A motor's rear cover has a gap in its rim, where the mould's core leaves through the cable outlet. This part bridges the gap, so that two seals are backed there. Datum: the rim's plane and the motor's axis; depths go into the cover.

- The gap is 12.8 mm wide and starts 17.3 mm from the axis.
- A sloping face closes it on the outside, 21.8 mm from the axis at the rim and leaning outward by 35 degrees with depth. A cable bush is pressed against that face.
- A flat gasket, 1.0 mm thick and squeezed to 0.8, lies across the rim.
- Inside, a square cable ferrule comes within 2.3 mm of the rim's plane.
- The cover is glass-filled PBT, and can be shaped to suit at both ends of the gap.
- 50,000 a year, fitted by hand before the cable.

The bridge has to finish flush with the rim and with the sloping face, so it is a plain bar with one slanted side. It is 14.4 mm long, which gives 0.8 mm of ledge at each end of the 12.8 mm gap. The gasket presses it down onto those ledges, so the bond mainly has to seal.

At 2 mm thick it clears the ferrule by 0.3 mm, about as thick as the space allows. The slanted side runs from 21.8 mm at the rim to 23.2 mm at the underside and continues the cover's own face, so the bush meets no step.

I mould it in the cover's PBT-GF30: both then expand alike and take the same adhesive. The gate sits in the edge that faces the room, where its vestige touches neither seal.

The part in CadQuery (millimetres):

```python
"""Rim lintel. Bonded into ledges across the gap in the cover's rim, which the mould's core needs open: it backs the gasket and the bush there.

Z is the motor's axis and +Y points out through the gap. The rim's plane lies at Z = 26.9, and depths into the cover run toward -Z."""

from math import cos, radians, tan
import cadquery as cq

BODY_R = 18.9
COVER_L = 26.9
COVER_WALL = 1.6
CABLE_Y, CABLE_Z, CABLE_TILT = 25.4, 21.8, 35  # where the cable passes the sloping face, and that face's lean
LINTEL_L, LINTEL_T = 14.4, 2
play = 0


def seam_y(z):
    """Y of the sloping face at height z."""
    return CABLE_Y + play / cos(radians(CABLE_TILT)) - (z - CABLE_Z) * tan(radians(CABLE_TILT))


inner_y = BODY_R - COVER_WALL - play
bottom_z = COVER_L - LINTEL_T

result = (
    cq.Workplane("YZ")
    .polyline([
        (inner_y, bottom_z),
        (seam_y(bottom_z), bottom_z),
        (seam_y(COVER_L), COVER_L),
        (inner_y, COVER_L),
    ])
    .close()
    .extrude(LINTEL_L / 2 + play, both=True)
)
```
